- Two of these close the round base of a robot, left and right, and keep spatter and dust off the cables that roll inside. 1,800 a year.
- Datum: the base's upright axis; angles from the robot's side, positive toward its front.
- Posts with curved lugs of 388 mm radius carry each wall, at −60° and at +86.8°. Each has two M6 threads, 164 and 390 mm above the floor.
- The foot's beams end 90 mm above the floor, and a turning disc passes at 467 mm.
- The cable trough inside reaches a radius of 371 mm.
- At the front both walls meet over one post, at 90°.
- It carries nothing but itself, and comes off for service.

A cover that carries no load can be thin: 2 mm of DC01 sheet, laser-cut with its holes and then rolled to a 388 mm inside radius, so that it lies on the posts' lugs. It weighs about 6 kg, which one fitter can lift away.

It is 370 mm high, from 92 to 462 mm above the floor. That clears the foot by 2 mm and the turning disc by 5. It runs from −63° to 89.8°, which leaves a gap of under 3 mm to the other wall at the front, with the post behind it.

Four 6.6 mm holes, two near each end, match the posts' threads. They lie symmetrically about mid height, so the same part turned upside down fits the other side. Powder coating goes on after rolling.

The model, in CadQuery:

```python
"""Drum wall. z = 0 is its mid height, 277 mm above the floor."""

import math
import cadquery as cq

CLEARANCE = {3: 3.4, 4: 4.5, 5: 5.5, 6: 6.6, 8: 9, 10: 11, 12: 13.5, 16: 17.5}
DRUM_R, DRUM_T, DRUM_Z0, DRUM_Z1, DRUM_EDGE = 388, 2, 92, 462, 72
DRUM_FROM, DRUM_TO, DRUM_SCREW_IN = -63, 89.8, 3  # degrees from +x


def polar(r, angle):
    return r * math.cos(math.radians(angle)), r * math.sin(math.radians(angle))


DRUM_ANGLES = [DRUM_FROM + DRUM_SCREW_IN, DRUM_TO - DRUM_SCREW_IN]
DRUM_H = DRUM_Z1 - DRUM_Z0

wall = (
    cq.Workplane("XZ")
    .center(DRUM_R + DRUM_T / 2, 0)
    .rect(DRUM_T, DRUM_H)
    .revolve(DRUM_TO - DRUM_FROM, (-DRUM_R - DRUM_T / 2, 0), (-DRUM_R - DRUM_T / 2, 1))
    .rotate((0, 0, 0), (0, 0, 1), DRUM_FROM)
)

for angle in DRUM_ANGLES:
    plane = cq.Plane(
        origin=(*polar(DRUM_R + 5, angle), 0),
        xDir=(*polar(1, angle + 90), 0),
        normal=(*polar(1, angle), 0),
    )
    holes = (
        cq.Workplane(plane)
        .pushPoints([(0, s * (DRUM_H / 2 - DRUM_EDGE)) for s in (-1, 1)])
        .circle(CLEARANCE[6] / 2)
        .extrude(-10)
    )
    wall = wall.cut(holes)

result = wall
```
